An arc's return current leaves a turning spindle through two carbon brushes. The part wanted here is the track they run on.

- Seat on the hollow stainless spindle: 27.04 mm in diameter, 10 mm long, up to a shoulder. The spindle's bore is 23 mm.
- Brushes: 5 x 5 mm, ground to a radius of 16 mm, centred 4.5 mm from the spindle's rear end.
- Current: up to 1 A at 20 kHz. The path must not depend on a screw or on solder.
- Speed: up to 3,000 rpm, whole shifts, without lubricant.
- The surroundings are warm, and some carbon dust is present.
- The track must run true to the seat, so that the brushes don't bounce.

500 are needed a year.

At 3,000 rpm a 32 mm track passes the brushes at 0.032 x π x 50 = 5.0 m/s. Phosphor bronze suits carbon at that speed: it is hard, conducts well and doesn't grow an insulating skin as aluminium would.

Grip and contact both come from a press fit. The bore is 27.00 mm on the 27.04 mm seat. Even if the spindle didn't give at all, the ring would see 110,000 x 0.04 / 27 = 163 MPa; the thin spindle takes part of that. The wall is 2.5 mm.

The ring is 10 mm long and fills the seat. The brushes cover 2 to 7 mm from its rear end, so they never reach an edge. Corners are broken by 0.4 mm, which also starts the ring on the shaft.

I turn it from tube, with track and bore in one chucking, because any error between them would lift the brushes 50 times a second.

CAD program (CadQuery, mm):

```python
"""Slip ring."""

import cadquery as cq

EDGE = 0.4
PILOT_D = 27
SLIP_D = 32
SLIP_L = 10

slip = (
    cq.Workplane("XY")
    .circle(SLIP_D / 2)
    .circle(PILOT_D / 2)
    .extrude(SLIP_L)
    .faces("|Z")
    .edges()
    .chamfer(EDGE)
)

result = slip
```
